- A cross frame inside a drone's foam body, just behind the battery. It holds up the hatch sill and backs the battery's socket.
- Datum: centreline at the belly, z up; the frame's front face is at y 249.
- The body's inside there is 158 wide at z 60, with its floor at z 5.5.
- The sill's underside lies at z 97 and has slots 16.3 × 3.3 at x ±34.
- The socket, 21 wide, stands against the front face at the centre from z 86 to 104. Plugging in pushes it down with 50 N.
- The battery tray, 66 wide, rests on the frame with its underside at z 30.
- Power leads and sensor hoses pass between the tray and z 80.
- Dry, inside the shell. 20 a year.

The plugging force decides this frame. Everything between tray and sill must stay open for leads, so the 50 N lands on a crossbar that spans 138 mm between the side rims. In 3 mm birch plywood, 16 mm deep, it has a section modulus of 128 mm³. The stress is 50 × 138/4/128 = 13.5 MPa, which birch plywood carries easily.

Laser cutting suits a flat piece whose edge must follow the body's inside. The rim is 10 mm wide and closes below the window, so the frame also holds the foam's shape. At the bottom the window stops at z 30 over a width of 66, which leaves a step for the tray.

Two tabs, 16 wide, stand 2.9 mm above the top edge and locate the sill in its slots. They end just under its upper face, so nothing stands in the hatch's way.

CAD program (CadQuery, mm):

```python
"""Sill former. Its crossbar carries the sill and the battery's socket: 14 MPa under a push of 50 N.
Drawn flat: y is the height over the belly; the front face lies at z = 0, and +z points aft."""

import math
import cadquery as cq

PLY = 3
GLUE = 0.05  # bond line against foam, which gives
PLAY = 0.2  # half of it keeps the tabs below the sill's upper face
POD_ROWS = [(-206, 55, 100, 239, 140, 2.7, 3.2), (-160, 67, 72, 238, 114, 2.4, 3.3), (-100, 78, 33, 235, 84, 2.1, 3.4),
            (-30, 83, 0, 231, 68, 2.1, 3.4), (60, 85, 0, 223, 62, 2.2, 3.4), (170, 85, 0, 207, 60, 2.3, 3.2),
            (290, 84, 0, 187, 60, 2.4, 3.0), (400, 75, 2, 161, 60, 2.3, 2.7), (480, 56, 11, 129, 60, 2.2, 2.4),
            (525, 33, 29, 96, 60, 2.0, 2.2), (543, 12, 48, 72, 60, 2.0, 2.0)]  # the belly is flat from y -30 to 290
POD_WALL = 5.5
HATCH_Z = 100
SILL_Y = 254
CROSSBAR_H = 16
SILL_FORMER_Y = SILL_Y - 5
FORMER_RIM, TAB = 10, 16
SILL_TAB_X = 34
TRAY_Z, TRAY_W = 30, 66


def pod_lines(wall):
    """Close rows at even steps on fair curves through POD_ROWS, set in by the wall."""
    pairs = list(zip(POD_ROWS, POD_ROWS[1:]))
    steps = [math.hypot(b[0] - a[0], b[1] - a[1]) for a, b in pairs]
    rates = [[(v - u) / h for u, v in zip(a, b)] for (a, b), h in zip(pairs, steps)]
    slopes = [rates[0], *([2 * p * q / (p + q) if p * q > 0 else 0 for p, q in zip(a, b)] for a, b in zip(rates, rates[1:])), rates[-1]]
    rows = []
    for k, h in enumerate(steps):
        for t in (i / round(4 * h) for i in range(round(4 * h))):
            rows.append([(1 + 2 * t) * (1 - t) ** 2 * a + t * (1 - t) ** 2 * h * p + t * t * (3 - 2 * t) * b + t * t * (t - 1) * h * q
                         for a, b, p, q in zip(*pairs[k], slopes[k], slopes[k + 1])])
    rows.append(POD_ROWS[-1])
    return [(a[0], *(a[i] + way * wall * math.hypot(1, (b[i] - a[i]) / (b[0] - a[0])) for i, way in ((1, -1), (2, 1), (3, -1))), *a[4:])
            for a, b in zip(rows, [*rows[1:], rows[-2]])]


def pod_row(y, wall):
    rows = pod_lines(wall)
    k = min(max(sum(row[0] <= y for row in rows), 1), len(rows) - 1)
    t = (y - rows[k - 1][0]) / (rows[k][0] - rows[k - 1][0])
    return tuple(a + t * (b - a) for a, b in zip(rows[k - 1], rows[k]))


def pod_flank(row, side=1):
    """One side of a section, from the keel up to the spine."""
    half, belly, back, mid, above, below = row
    fine = []
    for turn in (math.pi * (k / 800 - 0.5) for k in range(801)):
        high, power = (back - mid, above) if turn > 0 else (belly - mid, below)
        fine.append(cq.Vector(side * half * round(math.cos(turn), 12) ** (2 / power), mid + high * abs(math.sin(turn)) ** (2 / power), 0))
    run = [0]
    for a, b in zip(fine, fine[1:]):
        run.append(run[-1] + (b - a).Length)
    points = [fine[0]]
    for s in (run[-1] * k / 16 for k in range(1, 16)):
        i = sum(r <= s for r in run) - 1
        points.append(fine[i] + (fine[i + 1] - fine[i]) * ((s - run[i]) / (run[i + 1] - run[i])))
    points.append(fine[-1])
    tangents = [cq.Vector(way * side * run[-1] / 16, 0, 0) for way in (1, -1)]
    return cq.Edge.makeSpline(points, tangents=tangents, parameters=[float(k) for k in range(17)], scale=False)


def former_outline(y, inset=0.0, thickness=PLY):
    """The room's section where a former with its front face at y is tightest."""
    front, rear = (pod_row(at, POD_WALL + GLUE) for at in (y, y - thickness))
    shape = min(front, rear, key=lambda row: row[1])[4:]
    row = (min(front[1], rear[1]) - inset, max(front[2], rear[2]) + inset, min(front[3], rear[3]) - inset, *shape)
    return cq.Wire.assembleEdges([pod_flank(row), pod_flank(row, -1)])


top = HATCH_Z - PLY
window = (
    cq.Sketch()
    .face(former_outline(SILL_FORMER_Y, FORMER_RIM))
    .rect(200, 2 * (top - CROSSBAR_H), mode="i")
    .rect(TRAY_W, 2 * TRAY_Z, mode="s")  # the tray lies on this step
)
outline = (
    cq.Sketch()
    .face(former_outline(SILL_FORMER_Y))
    .rect(200, 2 * top, mode="i")
    .clean()
)
tabs = (
    cq.Workplane("XY")
    .pushPoints([(SILL_TAB_X, top), (-SILL_TAB_X, top)])
    .rect(TAB, 2 * PLY - PLAY)
    .extrude(PLY)
)
former = (
    cq.Workplane("XY")
    .placeSketch(outline)
    .extrude(PLY)
    .cut(cq.Workplane("XY").placeSketch(window).extrude(PLY))
    .union(tabs)
)

result = former
```
